A silver trim plate on the deck of a robotic lawn mower carries the keypad and the rain sensor and surrounds the height dial; positions are ahead of the rear axle, sideways, and up from the ground. The deck beneath is domed, 203.5 mm high at 68 mm ahead and curved fore and aft to a radius of 2,170 mm, level across for 62 mm to each side, and has cups of 7.2 mm bore with floors 9.5 mm below its surface at (218, ±34) and (101, ±46), and the stub of its moulding gate, which needs 0.7 mm of room, at (91, 20); the dial turns about (168, 0) on a 15 mm hub, with its underside at 205 mm and its smaller front half 58 mm across and its rear half 67, both hollow within a 2.2 mm rim. The self-adhesive keypad, 20 x 84 mm, lies across the deck at 117 mm, and the rain sensor, with a 15 x 28 mm base and an 11.8 mm peg, at 96 mm, and their angled plugs, 9 mm thick, have to pass down at (117, 13) and (96, 0); the plate is out in all weather, and 50,000 are needed a year.

The plate only has to lie flat on a dome, look good and hold two stuck-on parts. It is 2 mm of ASA, moulded to the deck's curve and painted silver, 151 mm long and widening from 91 mm in front to 117 at the rear, within the level part of the deck.

Four bosses with 2.3 mm pilots reach down into the deck's cups. The screws come from below, so the face stays clean and the plate can't be pried off by its edge alone.

Ways of 12 x 14 mm let the angled plugs tilt through. Keypad and sensor then cover them.

The hub's hole is 20 mm. Round it stands a collar of 58 mm, up to 204.5 mm, which closes the gap under the dial's front half to 0.5 mm against grass clippings. The rim of the rear half lies outside the collar; there the gap over the plate grows from 0.5 mm at the back to 1.7 mm at the sides, so fine clippings can still get in. The collar should step out to 67 mm under the rear half, which comes back there with each full turn, and so close that gap to 0.5 mm too.

The model, in FreeCAD:

```python
"""Top inlay. x runs from the rear axle toward the tail, so places ahead of the axle are negative; z is up from the ground."""

import math

import FreeCAD as App
import Part
from FreeCAD import Vector

SIDES = (-1, 1)
BORE_DRAFT = 0.6  # in bores and on ribs
GATE_ROOM, GATE_POCKET = 0.7, 5  # room left over a gate's vestige, and the diameter of a pocket that gives it
FAR = 450  # reach of a cut that runs right through
ST29 = (6.2, 2.3, 3.3)
TOP_CROWN = (-68, 203.5, 2170)
INLAY, INLAY_T = [(-238, 46, 14), (-86, 59, 3)], 2
INLAY_SCREWS, TOP_GATE = [(-218, 34), (-101, 46)], (-91, 20)
KEYS_X, KEYS_LEAD_Y, RAIN_X, DECK_HOLE = -117, 13, -96, 12
DECK_SLOT, DECK_SLOT_R = 14, 5  # the ways under keypad and sensor are long enough to tilt an angled plug through
DIAL_X = -168
DIAL_D = 67
DIAL_Z = 205
BAIL_W = 4


def tan(degrees):
    return math.tan(math.radians(degrees))


def pairs(places):
    """Each (x, y) on both sides of the middle."""
    return [(x, side * y) for x, y in places for side in SIDES]


def whole(half):
    """A symmetric plan from the corners of one half."""
    return half + [(x, -y, r) for x, y, r in reversed(half)]


def centred(length, width, r, at):
    x, y = at
    return [
        (x - length / 2, y - width / 2, r),
        (x + length / 2, y - width / 2, r),
        (x + length / 2, y + width / 2, r),
        (x - length / 2, y + width / 2, r),
    ]


def outline(corners, z, inset=0):
    """A closed wire through convex corners (x, y, radius) at height z, set in by inset."""
    if sum(a[0] * b[1] - b[0] * a[1] for a, b in zip(corners, corners[1:] + corners[:1])) < 0:
        corners = corners[::-1]
    points, bends = [Vector(x, y, z) for x, y, r in corners], []
    for k, point in enumerate(points):
        u = (point - points[k - 1]).normalize()
        v = (points[(k + 1) % len(points)] - point).normalize()
        turn = math.acos(u.dot(v))
        corner = point + Vector(0, 0, 1).cross(u + v) * (inset / (1 + u.dot(v)))
        r = corners[k][2] - inset
        reach = r * math.tan(turn / 2)
        middle = corner + (v - u).normalize() * (r / math.cos(turn / 2) - r)
        bends.append((corner - u * reach, middle, corner + v * reach))
    edges = []
    for (start, middle, end), following in zip(bends, bends[1:] + bends[:1]):
        edges.append(Part.Arc(start, middle, end).toShape())
        edges.append(Part.LineSegment(end, following[0]).toShape())
    return Part.Wire(edges)


def block(corners, z0, z1, inset=0, draft=0):
    """An extrusion that has its size at z0 and narrows toward z1."""
    base = outline(corners, z0, inset)
    if not draft:
        return Part.Face(base).extrude(Vector(0, 0, z1 - z0))
    return Part.makeLoft([base, outline(corners, z1, inset + abs(z1 - z0) * tan(draft))], True, True)


def peg(d, z0, z1, at, draft):
    """A round extrusion that has its diameter at z0 and narrows toward z1; a negative draft widens it."""
    length = abs(z1 - z0)
    return Part.makeCone(d / 2, d / 2 - length * tan(draft), length, Vector(at[0], at[1], z0), Vector(0, 0, z1 - z0))


def crown(down=0):
    """All that lies under the cover's curved top, lowered by down."""
    x, top, radius = TOP_CROWN
    return Part.makeCylinder(radius - down, 2 * FAR, Vector(x, -FAR, top - radius), Vector(0, 1, 0))


def top_height(x):
    """The height of the crown over a point of the plan."""
    x0, top, radius = TOP_CROWN
    return top - radius + math.sqrt(radius**2 - (x - x0) ** 2)


def inlay_seat(x):
    return round(top_height(x) - 9.5, 1)


def screw_bosses(part, places, size, floor):
    """Feature: cored bosses for thread-forming screws."""
    ends = [(at, inlay_seat(at[0]), top_height(at[0]) + 0.6) for at in places]
    part = part.fuse([peg(size[0], z0, z1, at, -BORE_DRAFT) for at, z0, z1 in ends])
    return part.cut([peg(size[1], z0, z1 - floor, at, BORE_DRAFT) for at, z0, z1 in ends])


def deck_holes(part):
    """Feature: ways for the dial's hub, and for the plugs of the keypad and the rain sensor."""
    hub = Part.makeCylinder(20 / 2, 25, Vector(DIAL_X, 0, 190))
    slots = [
        centred(DECK_HOLE, DECK_SLOT, DECK_SLOT_R, (RAIN_X, 0)),
        centred(DECK_SLOT, DECK_HOLE, DECK_SLOT_R, (KEYS_X, KEYS_LEAD_Y)),
    ]
    return part.cut([hub] + [block(slot, 190, 215) for slot in slots])


DIAL_CORE = DIAL_D - 2 * BAIL_W - 1

inlay = block(whole(INLAY), 190, 210, 0.4, 1.5).common(crown(-INLAY_T))

# collar under the dial
collar = peg(DIAL_CORE, DIAL_Z - 0.5, 195, (DIAL_X, 0), -3)
collar = collar.cut(peg(DIAL_CORE - 3, DIAL_Z - 0.5, 195, (DIAL_X, 0), 3))
inlay = inlay.fuse(collar).cut(crown())

# over the stub of the deck's gate
gate_z = top_height(TOP_GATE[0])
inlay = inlay.cut(peg(GATE_POCKET, gate_z + GATE_ROOM, gate_z - 0.5, TOP_GATE, -30))

inlay = screw_bosses(inlay, pairs(INLAY_SCREWS), ST29, 0.3)
inlay = deck_holes(inlay)

result = inlay.removeSplitter()
Part.show(result)
```
